This is the fixed core of a brushless motor for a quadcopter, four per aircraft, 48,000 a year. It stands on a 5 mm thick arm, whose top is our zero height.

- Four M3 × 8 screws come up through the arm on a 19 mm circle.
- Two bearings, 11 mm outside and 5 mm wide, sit at heights 2.5 to 7.5 and 10 to 15. The shaft slides in them, so only their outer rings are held.
- A wound stator, bore 13 mm, is bonded on from 7 to 14. Its wires hang down to 5.2, no closer to the axis than 7.9 mm.
- The rotor's hub turns above 16.3. Its outer ring, 34 mm across, turns above 5.5.

The propeller pulls up with 22 N, which arrives through the lower bearing. The stator reacts with 0.33 N·m. The air gap is only 0.2 mm, so the bearings and the stator must share one axis. The stator's heat has to get out.

With a 0.2 mm air gap, concentricity decides the process. The tube and both bearing seats are turned in one chucking from 7075-T6 bar; the feet are then milled and tapped. Aluminium also leads the stator's heat down toward the feet.

The seats are 10.99 mm for 11 mm bearings, a light press. Between them a shoulder with a 9.6 mm bore sets their spacing, and its lower face takes the propeller's 22 N from the lower bearing. The tube's wall is 1 mm at the upper seat. Outside, it leaves 0.02 mm all round for the stator's adhesive, and a 14.5 mm step stops the stator at height 7, inside the hanging wires.

The feet are 3 mm thick, exactly what an M3 × 8 screw has left above a 5 mm arm, and stay 2.5 mm below the turning ring. The torque puts 0.33 / (4 × 0.0095) = 9 N on each screw. Hollows between the feet save mass and stop just outside the step.

The model, in CadQuery:

```python
"""Motor base."""

import math
import cadquery as cq

M3 = 3
FOOT_CIRCLE, FOOT_R, FOOT_T, FOOT_HOLLOW = 19, 3, 3, 7.5  # standard foot: four M3 on a 19 mm circle
BEARING_OD = 11
BEARING_W = 5
BEARING_Z, BEARING_SEAT = (2.5, 10), BEARING_OD - 0.01
TUBE_D, TUBE_STEP_D, TUBE_SHOULDER_D = 13, 14.5, 9.6
TUBE_TOP = BEARING_Z[1] + BEARING_W
STATOR_Z = 7
GLUE = 0.04
LEAD_IN = 0.3


def turned(profile):
    """Revolves the corners (radius, height) about z."""
    return cq.Workplane("XZ").polyline(profile).close().revolve(360, (0, 0, 0), (0, 1, 0))


def foot_corners():
    """Four feet round their screws, with a hollow between each two."""
    tip, hollow = FOOT_CIRCLE / 2 + FOOT_R, FOOT_HOLLOW * math.sqrt(0.5)
    quarter = [(tip, -FOOT_R + 0.4), (tip, FOOT_R - 0.4), (hollow, hollow)]
    corners = []
    for a in (45, 135, 225, 315):
        c, s = math.cos(math.radians(a)), math.sin(math.radians(a))
        corners += [(x * c - y * s, x * s + y * c) for x, y in quarter]
    return corners


def from_axis(edge):
    """Distance of an upright edge from the z axis."""
    return math.hypot(edge.Center().x, edge.Center().y)


bore, shoulder = BEARING_SEAT / 2, TUBE_SHOULDER_D / 2

foot = (
    cq.Workplane("XY")
    .polyline(foot_corners())
    .close()
    .extrude(FOOT_T)
    .edges("|Z")
    .filter(lambda e: from_axis(e) > FOOT_CIRCLE / 2)
    .fillet(FOOT_R - 0.5)
    .edges("|Z")
    .filter(lambda e: from_axis(e) < FOOT_HOLLOW + 0.1)
    .fillet(4)
)

tube = turned([
    (0, FOOT_T),
    (TUBE_STEP_D / 2, FOOT_T),
    (TUBE_STEP_D / 2, STATOR_Z),
    (TUBE_D / 2 - GLUE / 2, STATOR_Z),
    (TUBE_D / 2 - GLUE / 2, TUBE_TOP - LEAD_IN),
    (TUBE_D / 2 - LEAD_IN, TUBE_TOP),
    (0, TUBE_TOP),
])

# two bearing seats with a shoulder between them
seats = turned([
    (0, 0),
    (bore + LEAD_IN, 0),
    (bore, LEAD_IN),
    (bore, BEARING_Z[0] + BEARING_W),
    (shoulder, BEARING_Z[0] + BEARING_W),
    (shoulder, BEARING_Z[1]),
    (bore, BEARING_Z[1]),
    (bore, TUBE_TOP - LEAD_IN),
    (bore + LEAD_IN, TUBE_TOP),
    (0, TUBE_TOP),
])

screws = cq.Workplane("XY").polarArray(FOOT_CIRCLE / 2, 45, 360, 4).circle(M3 / 2).extrude(FOOT_T)

result = foot.union(tube).cut(seats).cut(screws)
```
